Behind the nose mask of a hand-built wooden model rover sits a plate that shows through the mask's openings. Heights run up the nose from its lower edge, widths from its middle.

- The side walls are 50 mm apart and 2 mm thick. Each has two pockets, 3.7 mm high, centred at 5.45 and 14.15 mm. They are 2 mm deep behind the mask, which closes them in front.
- The nose is 19.6 mm high and must be closed over its whole height.
- The middle opening is 15.4 mm wide at height 4, and widens evenly to 28 mm at 16.4. It should look like an air intake.
- Each side opening spans 10.2 to 22.5 mm from the middle and 4.5 to 15 mm in height. Its inner edge slants out to 15.7 at the top. It should look like a lamp.
- The dark inside should show through all three.
- Assembly without glue; 20,000 a year.

Nothing loads this plate but a curious finger, so it can be largely pierced. It is laser-cut from 2 mm plywood, which fills the pockets' depth, and measures 50 x 19.6 mm. Two tenons on each side, 3.7 mm wide and 2 long, drop into the pockets. The mask then traps them, so they need no press fit.

The air intake is three slots, 1.6 mm high with 1.6 mm bars between them. They are 15.8, 18.6 and 21.4 mm long from the bottom up, with slanted ends. They follow the widening opening and leave 1.4 to 2 mm of wood showing at each end.

Each lamp is eleven holes of 1.6 mm at a pitch of 3.1, in four rows that step outwards with the slanted edge. Every hole lies wholly inside the opening, and at least 1.4 mm of wood remains between neighbours.

The model, in build123d:

```python
"""Grille."""

from build123d import *

def at(x, y, turn=0):
    """A place and a direction in a flat view."""
    return Pos(x, y) * Rot(0, 0, turn)


PLY = 2.0  # measured for each batch of sheet; the plate's thickness and the tenons' length follow it
LEAD = 0.3  # chamfer on the tip of a tenon
SHEET = Plane.XY.offset(-PLY / 2)  # every plate lies evenly about its own middle plane
AFT = 90
FORE = -90
SIDES = (-1, 1)  # right, left
INNER = 25  # half the width between the walls
NOSE_H, NOSE_MID = 19.6, 9.8
NOSE_ROOT = 5
GRILLE_TAB = 3.7
GRILLE_SLOTS = [(13, 21.4), (9.8, 18.6), (6.6, 15.8)]  # height, length
LAMP_ROWS = [(14, 16.4, 2), (11.2, 15.2, 3), (8.4, 14, 3), (5.6, 12.8, 3)]  # height, first hole's distance from the middle, holes
LAMP_PITCH, LAMP_HOLE_D = 3.1, 1.6


def outline(points, mode=Mode.ADD):
    """A polygon; a third number rounds that corner."""
    with BuildSketch(mode=Mode.PRIVATE) as flat:
        Polygon(*[p[:2] for p in points], align=None)
        for x, y, radius in (p for p in points if len(p) == 3):
            fillet(flat.vertices().sort_by_distance((x, y, 0))[0], radius)
    add(flat.sketch, mode=mode)


def left_and_right(half):
    """An outline that is symmetric about the sketch's y axis."""
    return half + [(-p[0], *p[1:]) for p in reversed(half) if p[0]]


def panel(x0, x1, y0, y1, mode=Mode.ADD):
    with Locations(((x0 + x1) / 2, (y0 + y1) / 2)):
        Rectangle(abs(x1 - x0), abs(y1 - y0), mode=mode)


def holes(diameter, *centres):
    with Locations(*centres):
        Circle(diameter / 2, mode=Mode.SUBTRACT)


def tenon(x, y, way, width, length=PLY):
    """A tenon with a chamfered tip, standing on the edge at x, y."""
    with Locations(at(x, y, way)):
        outline(left_and_right([(width / 2, -LEAD), (width / 2, length - LEAD), (width / 2 - LEAD, length)]))


with BuildPart() as piece:
    with BuildSketch(SHEET):
        panel(-INNER, INNER, 0, NOSE_H)
        for side, way in zip(SIDES, (AFT, FORE)):
            for end in SIDES:
                tenon(side * INNER, NOSE_MID + end * (NOSE_ROOT + GRILLE_TAB) / 2, way, GRILLE_TAB)
            holes(LAMP_HOLE_D, *[(side * (y + k * LAMP_PITCH), height) for height, y, count in LAMP_ROWS for k in range(count)])
        for height, length in GRILLE_SLOTS:
            with Locations((0, height)):
                outline(left_and_right([(length / 2 - 0.7, -0.8), (length / 2, 0.8)]), Mode.SUBTRACT)
    extrude(amount=PLY)

result = piece.part
```
